Floor of a 54 kg indoor robot, standing on six casters; underside 70 mm above ground. 200 a year. Datum: centre, x across, y rearward; angles from dead ahead.

- Skirt: inside radius 262
- Wheels 140 × 45 at (±210, 0), axles at underside level, moving 11 up and down
- Wheel arms 24 thick, 26 over the pivot bushes' flanges at y −90, at x ±160, lowered in from above, y −103 to 32; leads at x ±115
- M5, casters: ±28/±18 about radius 202 at 0°, ±38°; radius 206 at 180°, ±128°
- M6 clearance: (±138.5, −90), (±181.5, −90)
- M8 clearance: (±110, ±55)
- M4: (±160, 54), (±88, 28/228), (±70, −75/−9); radius 252 at ±22°, ±66°; radii 236/248 at ±116°, ±162°; ±17 tangentially at radius 253, ±152°
- M3: (±38, −241/−217)
- Lead holes 16: radius 205 at ±152°; radius 228 at −16°
- Key holes 12: radius 248 at ±50°, ±130°

Nearly all the work here is holes in one flat plane, so the plate is a laser-cut disc, tapped in a jig and powder coated.

I choose 4 mm S235. The casters' M5 threads are tapped straight into it, five pitches deep; 3 mm would leave fewer than four. The plate weighs about 5.5 kg, which is welcome this low in a tall robot.

The radius is 258, leaving 4 mm to the skirt. Each wheel gets a window 53 × 154, which is 4 mm clear at each side and, in mid-travel, 7 mm at each end. About 11 mm of rim remains outside its corners. A slot 29 wide lets the wheel's arm down with 2.5 mm at each side, and 1.5 mm at the flanges of its pivot bushes. A wider opening, from x 110 to 194, joins the two and clears the axle and its leads.

The model, in FreeCAD:

```python
"""Chassis plate."""

import FreeCAD as App
import Part
from FreeCAD import Vector
from math import cos, radians, sin

CHASSIS_R, CHASSIS_Z, CHASSIS_T = 258, 70, 4
POST_AT = (110, 55)
RING_SCREW_R = 252
RING_SCREWS = (-66, -22, 22, 66)
BRACKET_ANGLES = (-64, -18, 18, 64)
BRACKET_SCREW_R = (236, 248)
BLOCK_SCREW_R = 249
BLOCK_ANGLES = (-50, 50, 130, 230)
LIDAR_Y = -229
LIDAR_HOLES = [(x, y) for x in (-38, 38) for y in (-12, 12)]
TRAY_SCREW_X = 88
TRAY_TAB_Y = (28, 228)
DOCK_BLOCK, DOCK_R, DOCK_ANGLES, DOCK_SCREW_X = (46, 16, 21), 253, (-28, 28), 17  # one pole on each side of the rear caster
BUMPER_PORT_ANGLE = -16
NAV, NAV_AT = (130, 86, 42), (0, -42)
PLATE_HOLE_D, BUMPER_LEAD_R, DOCK_LEAD_R = 16, 228, 205
WHEEL_D, WHEEL_W, TRACK = 140, 45, 420
SWING_X, SWING_T = 148, 24
PIVOT_Y = -90
BOSS_R = 13
SWING_BELLY = 36
CLEVIS_SCREW_X = 21.5
DROOP_Y = 54
CASTER_HOLES = (28, 18)
CASTER_RINGS = [(202, (-38, 0, 38)), (206, (128, 180, 232))]  # radius, and degrees from straight ahead; swivelling, the front ones clear the bumper's rail inside the skirt by 5, and the rear ones the skirt itself
CLEAR = {3: 3.4, 4: 4.5, 5: 5.5, 6: 6.6, 8: 9}  # ISO 273, medium


def point(frame, *xyz):
    return frame.multVec(Vector(*xyz))


def four(x, y, about=(0, 0)):
    return [(about[0] + i * x, about[1] + j * y) for i in (-1, 1) for j in (-1, 1)]


def pair(x, y):
    return [(x, y), (-x, y)]


def around(r, angles):
    return [(r * cos(radians(a)), r * sin(radians(a))) for a in angles]


def holes(points, d):
    """Cutters for round holes through the plate."""
    return [Part.makeCylinder(d / 2, CHASSIS_T + 2, Vector(x, y, -1)) for x, y in points]


def window(at, w, h, r):
    box = Part.makeBox(w, h, CHASSIS_T + 2, Vector(at[0] - w / 2, at[1] - h / 2, -1))
    upright = [e for e in box.Edges if e.BoundBox.ZLength > CHASSIS_T]
    return box.makeFillet(r, upright)


def ears(size, at):
    """The four mounting holes of a boxed unit, 5 beyond its ends."""
    return four(size[0] / 2 + 5, size[1] / 2 - 10, at)


def on_rim(r, angles):
    return around(r, [a - 90 for a in angles])


SWING_MID = SWING_X + SWING_T / 2
CLEVIS_SCREWS = {s: [(s * SWING_MID + x, PIVOT_Y) for x in (-CLEVIS_SCREW_X, CLEVIS_SCREW_X)] for s in (1, -1)}
CASTERS = [xy for ring in CASTER_RINGS for xy in on_rim(*ring)]
DOCKS = [
    App.Placement(Vector(0, 0, 0), App.Rotation(Vector(0, 0, 1), a))
    * App.Placement(Vector(0, DOCK_R, CHASSIS_Z - DOCK_BLOCK[2]), App.Rotation())
    for a in DOCK_ANGLES
]
DOCK_SCREWS = pair(DOCK_SCREW_X, 0)
SKIRT_SCREWS = on_rim(RING_SCREW_R, RING_SCREWS)
BRACKET_SCREWS = {a: [around(r, [90 + a])[0] for r in BRACKET_SCREW_R] for a in BRACKET_ANGLES}
TRAY_SCREWS = [xy for y in TRAY_TAB_Y for xy in pair(TRAY_SCREW_X, y)]
PLATE_HOLES = [*around(DOCK_LEAD_R, [90 + a for a in DOCK_ANGLES]), *on_rim(BUMPER_LEAD_R, [BUMPER_PORT_ANGLE])]


def in_plan(frames, points):
    return [tuple(point(at, *xy, 0))[:2] for at in frames for xy in points]


def make_chassis_plate():
    nose = PIVOT_Y - BOSS_R - 3
    plate = Part.makeCylinder(CHASSIS_R, CHASSIS_T)
    for side in (1, -1):
        plate = plate.cut(window((side * TRACK / 2, 0), WHEEL_W + 8, WHEEL_D + 14, 6))
        plate = plate.cut(window((side * (SWING_MID - 8), 0), SWING_T + 60, 2 * SWING_BELLY + 12, 6))
        plate = plate.cut(window((side * SWING_MID, nose / 2), SWING_T + 5, -nose, 2))
    cutters = holes(PLATE_HOLES, PLATE_HOLE_D)
    cutters += holes(four(*POST_AT), CLEAR[8])
    cutters += holes(CLEVIS_SCREWS[1] + CLEVIS_SCREWS[-1], CLEAR[6])
    cutters += holes(on_rim(BLOCK_SCREW_R - 1, BLOCK_ANGLES), 12)  # for the key that screws on the pedestal
    cutters += holes([xy for at in CASTERS for xy in four(*CASTER_HOLES, at)], 5)
    cutters += holes([*SKIRT_SCREWS, *sum(BRACKET_SCREWS.values(), []), *TRAY_SCREWS, *ears(NAV, NAV_AT), *in_plan(DOCKS, DOCK_SCREWS), *pair(SWING_MID, DROOP_Y)], 4)
    cutters += holes([(x, LIDAR_Y + y) for x, y in LIDAR_HOLES], 3)
    return plate.cut(cutters).removeSplitter()


result = make_chassis_plate()
Part.show(result)
```
